Where the bars of a busbar section fan out, magnetic force in a fault drives each inner bar toward the outer one. A filler between them must pass that force on. Sizes in mm; x from the section's middle plane, y outward from the end of the bars' steps.

- Inner bar's face: x 8.64, then a 25° slope from y −26.9 to −0.6, then x 20.88.
- Outer bar's face: x 8.64, then a 25° slope from y −51.9 to 0.6, then x 33.12. In two of the four places this bar lacks its 0.5 mm film.
- Both bars are 95 high, with 5 mm inside bends, and film that must not be damaged.
- Force: 42 N per mm of run.
- Beside the filler the inner bar is free: inward to y −52, where the bars meet, and outward to y 58, where an end spacer's teeth hold it with at least 0.8 mm of play.
- Either bar may heat by 57 K in a fault while the other stays cool. They are held 560 mm from y 0, at mid-length, and must grow freely.
- Electrically insulating, at 103 °C.
- 4,800 a year, one shape.

An insulator with two stepped faces, 4,800 times a year, calls for a mould. BMC, compression moulded, is stiff at 103 °C and needs no machining. Draft is 1°.

The filler is bonded to the outer bar only, with 0.15 mm left for epoxy; on a bare bar it sits 1.2 mm nearer mid-length. If it held both bars, their unequal growth of 57 × 17e-6 × 560 = 0.54 mm would shear the bond.

That growth also shapes the inner side. Only the two flats, before and after the slope, touch the inner bar, and they can slide along it. The slope stands back 0.8 mm along the run, so a filler carried outward by a hot outer bar doesn't wedge against a cool inner one.

The inner face is rounded by 0.5 mm all round. Sharp edges would have the mould's parting line along them, and would scrape the film as the flats slide. With the round, the parting line runs on the sides, 0.5 mm clear of the film.

It is 52 mm long, and takes half the load of the free bar on either side too: at least 42 × (52 + 5 + 24) = 3.4 kN, about 2 MPa on the flats. The play in the teeth can add to that, but BMC bears many times as much. The nose is cut off where it is still some 4.5 mm thick, as a feather edge would chip. At 80 mm high it keeps off the bars' edges.

The model, in build123d:

```python
"""Fan filler."""

from math import radians, tan
from build123d import *

SIDES = (-1, 1)  # first bend, second bend
LENGTH = 1270
END = LENGTH / 2
BOND = 0.15  # of epoxy between an outer bar and its fillers
BAR_COUNT = 5
BAR_T = 4.76  # half-hard stock strip, 3/16 inch
BLADE_PITCH = 18
BLADE_X = (BAR_COUNT - 1) * BLADE_PITCH / 2 + BAR_T / 2  # outer faces of the outer blades
BLADE_OUT = 115
BAR_END = END + BLADE_OUT
FAN_Y = END - 75  # where the offsets run out into the blades
FAN_ANGLE = 25
FAN_R = 5  # inside the bends
WRAP_T = 0.5  # two layers of polyester film with their adhesive
WRAP_W = BAR_T + 2 * WRAP_T
STACK_PITCH = WRAP_W
DRAFT = 1
BLOCK_R = 3
FILLER_H = 80
FILLER_NOSE, FILLER_TAIL = 42, 10  # inward and outward from the end of the offsets
FILLER_SLIP = 0.8  # along the run, between its slope and the inner bar's; a hot outer bar takes up 0.54 of it
RIM_R = 0.5  # all round the inner face, which slides on film; the mould parts where it runs out on the sides


def bar_path(place, half):
    """Corners of a bar's middle line. place counts bars from the centre one; x = 0 is its plane in the stack."""
    offset = place * (BLADE_PITCH - STACK_PITCH)
    start = FAN_Y - abs(offset) / tan(radians(FAN_ANGLE))
    far = [(0, start), (offset, FAN_Y), (offset, half)] if place else [(0, half)]
    return [(x, -y) for x, y in reversed(far)] + far


def fan_side(place, out):
    """All between the middle plane and a face that lies so far outside that bar's middle line; y = 0 at the end of the offsets."""
    shift = out * tan(radians(FAN_ANGLE / 2))
    bends = [(place * STACK_PITCH + x + out, y - FAN_Y - shift) for x, y in bar_path(place, BAR_END)[-3:-1]]
    reach = BAR_END - FAN_Y
    with BuildPart() as side:
        with BuildSketch() as plan:
            Polygon((0, -reach), (bends[0][0], -reach), *bends, (bends[1][0], reach), (0, reach), align=None)
            for bend, way in zip(bends, SIDES):
                fillet(plan.vertices().sort_by_distance(bend)[0], FAN_R + BAR_T / 2 + way * out)
        extrude(amount=FILLER_H, both=True)
    return side.part


def filler_seat():
    """A filler's flats slide on the inner bar, and its slope stands clear."""
    return Pos(0, -FILLER_SLIP, 0) * fan_side(1, WRAP_W / 2)


# Passes the inner bar's fault force on to the outer bar
with BuildPart() as filler:
    with BuildSketch(Plane.YZ):
        with Locations(((FILLER_TAIL - FILLER_NOSE) / 2, 0)):
            RectangleRounded(FILLER_NOSE + FILLER_TAIL, FILLER_H, BLOCK_R)
    extrude(amount=BLADE_X, taper=DRAFT)
    add(fan_side(2, -WRAP_W / 2 - BOND), mode=Mode.INTERSECT)
    add(filler_seat(), mode=Mode.SUBTRACT)
    # From the nose's inner edge the round follows the whole rim, which has no corners
    fillet(filler.edges().sort_by(Axis.Y)[0], RIM_R)

result = filler.part
```
